Back shell of a toy robot's torso, into which everything with a wire is fitted before the chest closes at y = 0.

Datum: waist axis, y backward, z from the floor.
- Chest's screw bosses (x, z): (±16.2, 243.5), (±28, 217.5), (±14.5, 175.4). Each has a spigot, 3.8 mm across and 0.8 mm long, and takes a 2.3 × 8 mm tapping screw.
- Pelvis: thrust face z 169.3, radius 12; 16 mm journal; flange underside 173.1; tab 8 mm wide, reaching y 12.4, to stop at ±10°.
- Neck: 12 mm journal; 16.4 mm flange, z 246.4 to 248.6, notched for a 4 mm stop. Collar rests at 252.9.
- Arm sleeves: 14 mm, z 236.3; their 16.4 mm shoulders end at x ±31.5, and the arms' 22 mm discs begin at x ±36.15. Side panels: to y 13.5, z 182 to 212; a rib inside each, at z 201, reaches in to x ±26.3 and needs a rest.
- Speaker: 28 mm, rim y 22.2, z 226.5.
- Cell: 37.5 × 6 × 25 mm, back y 20.1, middle z 191.8.
- USB-C socket: flange y 18.4, z 208.4, screws x ±8.
- Gearbox ears: y 10.5, (±17, 218.5). Ears and socket take 2 mm tapping screws.

Loads: 50 N down the neck; 0.45 N m at either stop.

So many seats at fixed places call for one moulding. I use ABS with a 1.6 mm wall, and every post, rib and well runs fore and aft, along the pull.

The shell forms half of each bearing. At the waist a ledge lies between thrust face and flange, so the press goes straight into the pelvis and the torso cannot lift off. The neck's ledge does the same above, and the sleeves run in 14.25 mm bores.

The stops take the twist. At the waist two ribs, 2.4 mm thick, meet the tab: 0.45 N m at 10.5 mm is 43 N. At the neck one 4 mm rib takes 61 N on 1.7 × 2.2 mm, or 16 MPa.

The speaker drops into a round seat behind 19 holes of 1.8 mm. Three ribs back the cell, and low walls frame it with 0.3 mm of play; the two lowest screw posts come closer, to under 0.1 mm from its underside. Small bosses take the screws of socket and gearbox. Six wells lead the closing screws in from behind, so the chest shows none.

The part in CadQuery (millimetres):

```python
"""Torso back."""

import math
import cadquery as cq

BACK = cq.Plane((0, 0, 0), (-1, 0, 0), (0, 1, 0))
SIDE = cq.Plane.named("YZ")  # u = y, v = z, levels toward the left
SIDES = (SIDE, cq.Plane((0, 0, 0), (0, -1, 0), (-1, 0, 0)))  # levels toward the left, and toward the right
WALL, DRAFT, PIN_DRAFT, LEAST_DRAFT = 1.6, 1.2, 0.7, 0.55
GAP = 0.1  # between pieces that lie in each other
RUN = 0.25
RING_PLAY = 0.2
CLEAR_D = 2.5
WELL_D = 4.8
TUBE_D, SPIGOT_D, SPIGOT, HEAD_SEAT = 7.2, 3.8, 0.8, 2.4
SMALL_PILOT_D = 1.6
SMALL_BOSS_D = 4.2
SHOULDER_Z = 236.3
WAIST_TURN = 10
WAIST_D = 16
WAIST_Z = (169.3, 173.1, 176.1)
WAIST_FACE_R = 12
WAIST_TAB, WAIST_STOP_T = (8, 12.4), 2.4  # the stop tab's width and reach, and the ribs that it meets
TORSO_SEAM = [(15, 169.5, 1), (32.5, 179, 7), (33.5, 213, 12), (35.5, 223, 6), (35.5, 249, 6), (15, 252.5, 14)]
SPINE = [(0, TORSO_SEAM),  # the back
         (12, [(14, 170, 1), (31.8, 180, 7), (32.6, 213, 12), (34, 223, 6), (33.5, 247, 8), (14, 251, 14)]),
         (20, [(14.5, 172.5, 1), (28.5, 181.5, 5), (29, 212, 12), (29.6, 222, 6), (29, 244, 10), (12, 247.5, 10)]),
         (25, [(15, 177, 1), (21, 183, 3), (21.3, 210, 5), (21.6, 220, 4), (21.5, 240, 8), (8, 242.5, 6)])]
SPINE_Y = SPINE[-1][0]
TORSO_SCREWS = [(s * x, z) for x, z in ((16.2, 243.5), (28, 217.5), (14.5, 175.4)) for s in (-1, 1)]
INSERT = [(-18.7, 182, 8), (13.5, 181.5, 7), (13.5, 212.5, 7), (-18.7, 212, 8)]
INSERT_REST = (26.2, 201)
BOARD = (40, 58)
SPEAKER_Y = 22.2
SPEAKER_Z = 226.5
SPEAKER_D = 28
USB_Z = 208.4
USB_SCREW_X = 8
USB_FLANGE_Y = 18.4
CELL = (37.5, 6, 25)
CELL_Z = 191.8
CELL_Y = 20.1
NECK_D = 12
NECK_STOP = 4
NECK_Z = (246.4, 248.6, 252.9)
HUB_R = 11
HUB_X = (36.15, 38.1)
EAR_X, EAR_Z, EAR_Y = 17, 218.5, 9
SLEEVE_SEAT = 31.6
SLEEVE_D = 14


def both(half):
    """A whole outline from its right half."""
    return [*half, *((-u, v, r) for u, v, r in reversed(half))]


def mirrored(rows):
    return [(level, both(half)) for level, half in rows]


def outline(corners, level=0):
    """A closed spline round corners (u, v, radius), listed anticlockwise."""
    poles = []
    for a, b in zip(corners, [*corners[1:], corners[0]]):
        p, q = cq.Vector(a[0], a[1], level), cq.Vector(b[0], b[1], level)
        run = (q - p).Length
        room = min(1, 0.92 * run / (a[2] + b[2]) / 0.55)
        near, far = 0.55 * a[2] * room / run, 0.55 * b[2] * room / run
        free = 1 - near - far
        poles += [p + (q - p) * t for t in (near, near + min(1.5 * near, free / 3), 1 - far - min(1.5 * far, free / 3), 1 - far)]
    count, quarter = len(poles), len(poles) // 4
    points = [(poles[k - 1] + poles[k] * 4 + poles[(k + 1) % count]) * (1 / 6) for k in range(count)]
    tangents = [(poles[(k + 1) % count] - poles[k - 1]) * 0.5 for k in range(count)]
    edges = []
    for first in range(1, count, quarter):  # in quarters, which meet without a crease
        last = first + quarter
        edges.append(cq.Edge.makeSpline(
            [points[k % count] for k in range(first, last + 1)],
            tangents=[tangents[first], tangents[last % count]],
            parameters=[float(k) for k in range(quarter + 1)],
            scale=False,
        ))
    return cq.Wire.assembleEdges(edges)


def filleted(corners, level=0):
    """The same outline in straight lines and arcs, for bodies with creases."""
    points = [cq.Vector(u, v, level) for u, v, _ in corners]
    ways = [(q - p).normalized() for p, q in zip(points, [*points[1:], points[0]])]
    arcs = []
    for k, p in enumerate(points):
        back = corners[k][2] * math.tan(ways[k - 1].getAngle(ways[k]) / 2)
        arcs.append((p - ways[k - 1] * back, ways[k - 1], p + ways[k] * back))
    edges = []
    for (start, way, end), following in zip(arcs, [*arcs[1:], arcs[0]]):
        edges.append(cq.Edge.makeTangentArc(start, way, end))
        edges.append(cq.Edge.makeLine(end, following[0]))
    return cq.Wire.assembleEdges(edges)


def normals(corners):
    return [cq.Vector(b[1] - a[1], a[0] - b[0], 0).normalized() for a, b in zip(corners, [*corners[1:], corners[0]])]


def inset(corners, by):
    """The outline with its sides moved inward: by one distance, or by one for each side."""
    by = by if isinstance(by, list) else [by] * len(corners)
    out, ways = [], normals(corners)
    for k, (u, v, r) in enumerate(corners):
        a, b, mean = ways[k - 1], ways[k], (by[k - 1] + by[k]) / 2
        step = (a + b) * (mean / (1 + a.dot(b))) + (b - a) * ((by[k] - by[k - 1]) / 2 / max(1 - a.dot(b), 0.25))
        out.append((u - step.x, v - step.y, max(r - mean * a.cross(b).z, 0.4)))
    return out


def hollowed(rows, wall):
    """The rows of the room behind a wall. The first row stays open."""
    last = len(rows) - 1
    out = [(rows[0][0], inset(rows[0][1], wall))]
    for k in range(1, len(rows)):
        level, corners = rows[k]
        (low, below), (high, above) = rows[k - 1], rows[min(k + 1, last)]
        gain = [cq.Vector(b[0] - a[0], b[1] - a[1], 0) for a, b in zip(below, above)]
        leans = [math.atan2(-way.dot(gain[i] + gain[(i + 1) % len(gain)]) / 2, high - low) for i, way in enumerate(normals(corners))]
        drop = wall if k == last else wall * sum(map(math.sin, leans)) / len(leans)
        sides = [wall * min(max((1 - drop / wall * math.sin(a)) / math.cos(a), 0.3), 2.5) for a in leans]
        out.append((level - drop, inset(corners, sides)))
    return out


def flowing(rows):
    """More rows, on curves that pass through the given ones and never overshoot them; they lie closest at the ends."""
    flat = [(level, *(n for corner in corners for n in corner)) for level, corners in rows]
    steps = [math.hypot(b[0] - a[0], sum(math.dist(p[:2], q[:2]) for p, q in zip(a[1], b[1])) / len(a[1])) for a, b in zip(rows, rows[1:])]
    rates = [[(v - u) / h for u, v in zip(a, b)] for a, b, h in zip(flat, flat[1:], steps)]
    slopes = [rates[0], *([2 * p * q / (p + q) if p * q > 0 else 0 for p, q in zip(a, b)] for a, b in zip(rates, rates[1:])), rates[-1]]
    out = [rows[0]]
    for k, h in enumerate(steps):
        count = 8 if k in (0, len(steps) - 1) else max(2, round(h / 4))
        for t in ((i + 1) / count for i in range(count)):
            r = [(1 + 2 * t) * (1 - t) ** 2 * a + t * (1 - t) ** 2 * h * p + t * t * (3 - 2 * t) * b + t * t * (t - 1) * h * q
                 for a, b, p, q in zip(flat[k], flat[k + 1], slopes[k], slopes[k + 1])]
            out.append((r[0], list(zip(r[1::3], r[2::3], r[3::3]))))
    return out


def placed(shape, at):
    return cq.Workplane(obj=shape.moved(cq.Location(at)))


def body(rows, wall=0, at=BACK):
    """A loft through rows (level, corners), or with wall the room inside it."""
    rows = hollowed(rows, wall) if wall else rows
    return placed(cq.Solid.makeLoft([outline(corners, level) for level, corners in flowing(rows)]), at)


def rib(u0, u1, v0, v1, low, high, draft=DRAFT):
    """A block that has these sizes at high, and widens toward its root at low."""
    width, height = abs(u1 - u0), abs(v1 - v0)
    more = 2 * abs(high - low) * tan(draft)
    return (
        cq.Workplane(BACK)
        .workplane(offset=high)
        .center((u0 + u1) / 2, (v0 + v1) / 2)
        .rect(width, height)
        .workplane(offset=low - high)
        .rect(width + more, height + more)
        .loft(ruled=True)
    )


def turned(profile, at=BACK, spot=(0, 0)):
    """A profile of (radius, level) revolved about the plane's normal through spot."""
    piece = (
        cq.Workplane("XZ")
        .polyline(profile)
        .close()
        .revolve(360, (0, 0, 0), (0, 1, 0))
        .rotate((0, 0, 0), (0, 0, 1), 37)
        .translate((spot[0], spot[1], 0))
    )
    return placed(piece.val(), at)


def post(d, low, high, at=BACK, spot=(0, 0), draft=PIN_DRAFT):
    """A round post or hole, d across at high, which widens toward low."""
    return turned([(0, low), (d / 2 + abs(high - low) * tan(draft), low), (d / 2, high), (0, high)], at, spot)


def oval(width, height, low, high, spot=(0, 0), draft=DRAFT):
    """A round-ended bar that has these sizes at high, and widens toward low."""
    more = 2 * abs(high - low) * tan(draft)
    return (
        cq.Workplane(BACK)
        .workplane(offset=high)
        .center(*spot)
        .slot2D(width, height)
        .workplane(offset=low - high)
        .slot2D(width + more, height + more)
        .loft(ruled=True)
    )


def tan(degrees):
    return math.tan(math.radians(degrees))


def polar(radius, degrees, centre=(0, 0)):
    return centre[0] + radius * math.cos(math.radians(degrees)), centre[1] + radius * math.sin(math.radians(degrees))


def bore(d, mouth, end, spot=(0, 0)):
    """A cored hole, d across at its mouth, with the least draft."""
    return post(d, end, mouth, BACK, spot, -LEAST_DRAFT)


def well(spot, deep):
    """The recess for the spigot of the chest's boss, the screw's hole and the well that its head goes down."""
    steps = [(0, -1), (SPIGOT_D / 2 + GAP, -1), (SPIGOT_D / 2 + GAP, SPIGOT + GAP), (CLEAR_D / 2, SPIGOT + GAP), (CLEAR_D / 2, HEAD_SEAT),
             (WELL_D / 2, HEAD_SEAT), (WELL_D / 2 + deep * tan(PIN_DRAFT), deep), (0, deep)]
    return turned(steps, BACK, spot)


def without(piece, tools):
    """The piece less all of the tools."""
    return cq.Workplane(obj=piece.val().cut(*(tool.val() for tool in tools))).clean()


SHOULDER = (0, SHOULDER_Z)
EARS = [(s * EAR_X, EAR_Z) for s in (-1, 1)]
USB_SCREWS = [(s * USB_SCREW_X, USB_Z) for s in (-1, 1)]


def insert_window(more=0):
    low, high = INSERT_REST[0] + 0.3, 45
    corners = inset(INSERT, -more)
    narrow = inset(corners, (high - low) * tan(PIN_DRAFT))
    return placed(cq.Solid.makeLoft([filleted(corners, low), filleted(narrow, high)], True), SIDE)


def torso_half(posts):
    """One half with these posts, its share of the shoulder, neck and waist bearings, and the windows for the side inserts.
    A buttressed blade behind each window bears the insert."""
    xy = cq.Plane.named("XY")
    low, flange, seat = NECK_Z
    outer_seat = [(4, 27), (HUB_R + 1.3, 27), (HUB_R + 1.3, 35), (HUB_R + 0.5, HUB_X[0] - 0.45), (4, HUB_X[0] - 0.25)]
    rest_x, rest_z = INSERT_REST
    ribs = [rib(s * (rest_x - 1.3), s * (rest_x - 0.2), rest_z - 2.5, rest_z + 2.5, 25, -1, LEAST_DRAFT) for s in (-1, 1)]
    ribs += [rib(s * (BOARD[0] / 2 + 0.6), s * (rest_x - 0.8), rest_z - 1, rest_z + 1, 28, 10.4, LEAST_DRAFT) for s in (-1, 1)]
    rings = [rib(s * (SLEEVE_SEAT + GAP), s * 40, SHOULDER_Z - 8.6, SHOULDER_Z + 8.6, 25, -1, LEAST_DRAFT) for s in (-1, 1)]
    rings += [rib(-9, 9, flange + GAP + 0.1, 255, 25, -1, LEAST_DRAFT), rib(-10.5, 10.5, 168, WAIST_Z[1] - GAP, 25, -1, LEAST_DRAFT)]

    seats = [turned(outer_seat, side, SHOULDER) for side in SIDES]
    seats += [turned([(4, 250), (9.6, 250), (9.4, seat - 0.1), (4, seat)], xy)]
    seats += [turned([(4, WAIST_Z[0] - 0.05), (WAIST_FACE_R, WAIST_Z[0] + 0.05), (WAIST_FACE_R, WAIST_Z[0] + 1.4), (4, WAIST_Z[0] + 1.4)], xy)]
    beyond = cq.Workplane(BACK).rect(800, 800).extrude(200)
    half = body(mirrored(SPINE))
    for piece in seats:
        half = half.union(piece.intersect(beyond))

    room = without(body(mirrored(SPINE), WALL), [*posts, *ribs, *rings])
    half = without(half, [room])
    half = without(half, [post(SLEEVE_D + RUN, 28, 40, side, SHOULDER, draft=0) for side in SIDES])
    half = without(half, [post(NECK_D + RING_PLAY, low - 1, seat + 1, xy, draft=0), post(WAIST_D + RING_PLAY, 167, WAIST_Z[2], xy, draft=0)])
    window = insert_window(GAP)
    return without(half, [window, window.mirror("YZ")])


def spine_openings():
    """Screw wells, the speaker's holes and the USB socket's mouth."""
    holes = [(0, SPEAKER_Z), *(polar(r, 360 * k / count, (0, SPEAKER_Z)) for r, count in ((4.5, 6), (9, 12)) for k in range(count))]
    return [*(well(spot, 30) for spot in TORSO_SCREWS), *(post(1.8, 27, SPINE_Y - WALL - 0.4, BACK, spot) for spot in holes),
            oval(9.3, 3.6, 27, SPINE_Y - WALL - 0.4, (0, USB_Z))]


width, depth, height = CELL
seat = [(SPEAKER_D / 2 - 1.2, 26), (SPEAKER_D / 2 - 1.1, SPEAKER_Y), (SPEAKER_D / 2 + 0.05, SPEAKER_Y), (SPEAKER_D / 2 + 0.15, SPEAKER_Y - 2.4),
        (SPEAKER_D / 2 + 1.2, SPEAKER_Y - 2.4), (SPEAKER_D / 2 + 1.3, 26)]
posts = [*(post(TUBE_D, 30, 0, BACK, spot) for spot in TORSO_SCREWS), *(post(SMALL_BOSS_D, 30, EAR_Y + 1.5, BACK, spot) for spot in EARS),
         *(post(SMALL_BOSS_D, 30, USB_FLANGE_Y, BACK, spot) for spot in USB_SCREWS), turned(seat, BACK, (0, SPEAKER_Z))]
posts += [rib(x - 0.5, x + 0.5, CELL_Z - 9, CELL_Z + 9, 30, CELL_Y) for x in (-10, 0, 10)]
posts += [rib(s * (width / 2 + 0.3), s * (width / 2 + 1.4), CELL_Z - 7, CELL_Z + 6, 30, CELL_Y - depth, PIN_DRAFT) for s in (-1, 1)]
posts += [rib(-7, 7, CELL_Z - height / 2 - 1.4, CELL_Z - height / 2 - 0.3, 30, CELL_Y - depth + 1, PIN_DRAFT)]
posts += [rib(-15, 15, CELL_Z + height / 2 + 0.3, CELL_Z + height / 2 + 1.4, 30, CELL_Y - depth + 1, PIN_DRAFT)]
posts += [rib(x - 1.2, x + 1.2, CELL_Z + height / 2 + 1, z - 1, 30, USB_FLANGE_Y, PIN_DRAFT) for x, z in USB_SCREWS]
turn = math.radians(WAIST_TURN)
tab = WAIST_TAB[0] / 2 * math.cos(turn) + WAIST_TAB[1] * math.sin(turn) + 0.05
posts += [rib(s * tab, s * (tab + WAIST_STOP_T), 168, WAIST_Z[2], 30, WAIST_D / 2 + 0.6, LEAST_DRAFT) for s in (-1, 1)]
posts += [rib(-NECK_STOP / 2, NECK_STOP / 2, NECK_Z[0], 255, 30, NECK_D / 2 + 0.5, LEAST_DRAFT)]

half = torso_half(posts)
half = without(half, [bore(SMALL_PILOT_D, EAR_Y + 1.5, SPINE_Y - 2.2, spot) for spot in EARS])
half = without(half, [bore(SMALL_PILOT_D, USB_FLANGE_Y, SPINE_Y - 1, spot) for spot in USB_SCREWS])
half = without(half, spine_openings())

result = half
```
